At each corner of a harbour boat a guide wheel turns on an upright pin, held at both ends. This part holds the pin's lower end.

Measure from the middle of the rear face of the bracket's web, in plan: x outboard, y away from the hull.
- The web is 316 stainless, 95 mm wide and 4 mm thick. Its top leans 4 degrees away from the hull, so at its lower edge its rear face lies at y = -2.4. This part is joined there for good.
- Pin axis at x = 98, y = 88. An M8 screw from below enters the pin's end and clamps this part against it.
- Worst load: the wheel meets a quay, and 3.5 kN comes on this end of the pin, straight toward the hull or inboard.
- It must not bend for good.
- Constant salt spray, often wet.
- Port and starboard corners are mirror images; 48 pieces a year in all.

Welding to a 316 web in salt spray calls for 316 here too. The part is a flat plate in the plane of the blow, laser-cut from 4 mm sheet, the web's own thickness.

Its root is 95 mm wide, so the weld runs along the whole web, and the back edge lies at y = -2, almost flush with the web's rear face. From shoulders at y = 26 the flanks run straight to an eye of 22 mm radius round a 9 mm hole.

The weakest section lies about 76 mm from the pin, where the arm is 49 mm across. A push of 3.5 kN toward the hull bends it with 3,500 × 0.845 × 76 = 225 N m. Divided by 4 × 49² / 6, that is 140 MPa, or 150 with the direct load, against a yield near 220. Being flat, the same piece turned over serves the other hand.

The part in build123d (millimetres):

```python
"""Bracket arm. Here y points toward the hull, so the brief's y has the other sign."""

import math
from build123d import *

CLEAR = {4: 4.5, 5: 5.5, 6: 6.6, 8: 9, 10: 11}
BRACKET_T = 4
BRACKET_W = 95
BRACKET_NECK = 26
BRACKET_EYE = 22
WHEEL_OUT, WHEEL_REACH = 98, 88  # from the middle of the web's rear face to the pin


def bracket_plan(back):
    """The outline of a bracket's arm, from y = back to the eye round the wheel's pin."""
    pin = Vector(WHEEL_OUT, -WHEEL_REACH)
    shoulders = [Vector(side * BRACKET_W / 2, -BRACKET_NECK) for side in (1, -1)]
    flanks = [pin + (p - pin).normalized().rotate(Axis.Z, side * math.degrees(math.acos(BRACKET_EYE / (p - pin).length))) * BRACKET_EYE for p, side in zip(shoulders, (-1, 1))]
    with BuildSketch(mode=Mode.PRIVATE) as plan:
        with BuildLine():
            sides = Polyline(flanks[1], shoulders[1], (-BRACKET_W / 2, back), (BRACKET_W / 2, back), shoulders[0], flanks[0])
            TangentArc(*flanks, tangent=sides % 1)
        make_face()
        with Locations(pin):
            Circle(CLEAR[8] / 2, mode=Mode.SUBTRACT)
    return plan.sketch


with BuildPart() as arm:
    extrude(bracket_plan(2), amount=BRACKET_T / 2, both=True)

result = arm.part
```
